This is the bottom half of the oil tank on a wheeled waste oil drainer; we need 3,000 a year. Heights are from the floor, radii from the tank's vertical axis.

- The upper half is a steel cup, 390 mm outside with a 1.5 mm wall. Its rim ends at 353 mm, and the tight joint must be finished by 365 mm.
- An outlet boss, 30 mm across, enters on the left at 135 mm; a gauge boss, 22 mm across, on the right at 180 mm. Both need straight wall.
- Castor brackets and the axle beam are cut to fit a radius of 194 to 195 mm at 104 to 106 mm. The brackets' sides follow the knuckle on down to a radius of 183 mm at 86 mm.
- A 28 mm tube on the axis comes down to 47 mm.
- The bottom stays at least 30 mm above the floor.

It carries 570 N of oil at up to 80 °C. Emptying puts 0.5 bar inside, and the safety valve opens at 0.7 bar.

A closed bottom with no seam is the safest thing under warm oil, and 3,000 a year pays for a draw tool. The shell is DC01 sheet, 1.5 mm thick, to match the upper cup at the weld. At 0.7 bar the wall sees 0.07 × 195 / 1.5 = 9 MPa.

The bottom is dished to a 400 mm radius with a 35 mm knuckle. That puts its inner face at 41.6 mm, 5 mm below the sliding tube. A 600 mm radius would put it at 55 mm, and the tube would strike it.

The rim is belled over its last 18 mm, and the upper cup enters by 12. Play round the upper cup narrows from 0.75 mm a side at the mouth to 0.1 mm at the seat, so the bell leads the cup in, rounds it up and leaves a step for the girth weld.

The ports are pierced after drawing, 0.3 mm over their bosses. The outlet hole's lower edge is 8 mm above the knuckle, on straight wall.

The part in CadQuery (millimetres):

```python
"""Lower shell."""

from math import asin, cos, degrees, radians, sin, sqrt
import cadquery as cq

TANK_R = 195
WALL = 1.5
KNUCKLE_R = 35
BOTTOM_R = 400
LOW_Z = 112
SEAM_Z, LAP = 365, 12  # rim of the lower cup's bell, and how far the upper cup enters; the weld fills the step at the rim
BELL_SEAT, BELL_MOUTH, BELL_SLOPE = 0.1, 0.75, 6  # play a side: the bell tapers, leads the upper cup in and rounds it up
BELL_SEAT_R, BELL_R = TANK_R + WALL + BELL_SEAT, TANK_R + WALL + BELL_MOUTH
PORT_PLAY = 0.3  # of a boss in its pierced hole
AIR_BOSS_D = 22
OUTLET_Z = 135
OUTLET_D = 30
GAUGE_ZS = (180, 575)


def polar(r, angle):
    return r * cos(radians(angle)), r * sin(radians(angle))


def dish(end_r):
    """Depth of a dished end."""
    return end_r - sqrt((end_r - KNUCKLE_R) ** 2 - (TANK_R - KNUCKLE_R) ** 2)


def cup(end_r, inset, wall_points):
    """A solid cup, dish down, inset from the tank's outside; z = 0 where the knuckle meets the wall."""
    slope = degrees(asin((TANK_R - KNUCKLE_R) / (end_r - KNUCKLE_R)))

    def on_dish(angle):
        x, z = polar(end_r - inset, angle)
        return x, z + end_r - dish(end_r)

    def on_knuckle(angle):
        x, z = polar(KNUCKLE_R - inset, angle)
        return x + TANK_R - KNUCKLE_R, z

    return (
        cq.Workplane("XZ")
        .moveTo(0, inset - dish(end_r))
        .threePointArc(on_dish(slope / 2 - 90), on_knuckle(slope - 90))
        .threePointArc(on_knuckle((slope - 90) / 2), (TANK_R - inset, 0))
        .polyline([(r - inset, z) for r, z in wall_points] + [(0, wall_points[-1][1])], includeCurrent=True)
        .close()
        .revolve(360, (0, 0, 0), (0, 1, 0))
    )


LOWER_H = SEAM_Z - LOW_Z
LOWER_WALL = [(TANK_R, LOWER_H - LAP - BELL_SLOPE), (BELL_SEAT_R, LOWER_H - LAP), (BELL_R, LOWER_H)]
LOWER_WALL_PORTS = [(OUTLET_D, OUTLET_Z - LOW_Z, -1), (AIR_BOSS_D, GAUGE_ZS[0] - LOW_Z, 1)]


def wall_port(d, z, side):
    """A pierced hole through the wall on the +x or the -x side."""
    return cq.Workplane("YZ").center(0, z).circle((d + PORT_PLAY) / 2).extrude(side * BELL_R)


shell = cup(BOTTOM_R, 0, LOWER_WALL).cut(cup(BOTTOM_R, WALL, LOWER_WALL))
for port in LOWER_WALL_PORTS:
    shell = shell.cut(wall_port(*port))

result = shell
```
